- Stops 13 film frames when they are pushed home into a cassette; there is one in each side wall.
- Datum: wall outer face x = 0 (inward positive), wall underside z = 0, middle of this part's channel y = 0 (rear positive).
- Channel: 8.4 wide, floor at x = 4.4, from z = 12.5 to 179.5, where a cover lies. The ribs between the frames end at x = 12.
- M3 x 12 screws come from outside at z = 30 and 156, with 1.4 mm of wall under their heads.
- Frames are 1.2 thick and have a round rim of radius 148 between flats 276 apart. Home, their centre is at x = 143.25, y = -80.2. Tape and wafer begin inside the rim and may not be touched.
- The lowest frame is at z = 12.5, the highest at 164.9.
- Load: 14 N rearward if the cassette is tipped on its back.
- 2,000 a year; cleanroom, deionised water.

One straight strip can meet all 13 rims, which gives every frame the same home position. A stock flat of 6063-T6, 12 x 8, is sawn to 165.3 and needs only two holes.

The 12 mm side stands inward from the channel floor, to x = 16.4. That is 4.4 past the ribs, and there the front corner at y = -4 meets the round rim with the frame's centre where it is wanted. It touches only the rim's outer edge, well away from the tape.

The 8 mm width leaves 0.4 of play in the channel, and the channel's rear side backs the strip when frames push on it. The length runs from z = 12.7, where it still meets the upper 1 mm of the lowest frame's edge, to 178, past the highest frame and clear of the cover.

The M3 holes are tapped right through. A 12 mm screw engages 10.6 mm and ends inside the strip.

CAD program (build123d, mm):

```python
"""Rear stop. The origin is the middle of its lower end, at x = 10.4, y = 0, z = 12.7 from the datum."""

from build123d import *

FIRST = 12.5
M3 = 3
STOP_W = 8
STOP_T = 12
STOP_PLAY = 0.4
STOP_FROM = FIRST + STOP_PLAY / 2
STOP_TO = 178
STOP_SCREW_Z = (30, 156)
UP = (Align.CENTER, Align.CENTER, Align.MIN)

with BuildPart() as stop:
    Box(STOP_T, STOP_W, STOP_TO - STOP_FROM, align=UP)
    with Locations([Location((0, 0, z - STOP_FROM), (0, 90, 0)) for z in STOP_SCREW_Z]):
        Hole(M3 / 2)

result = stop.part
```
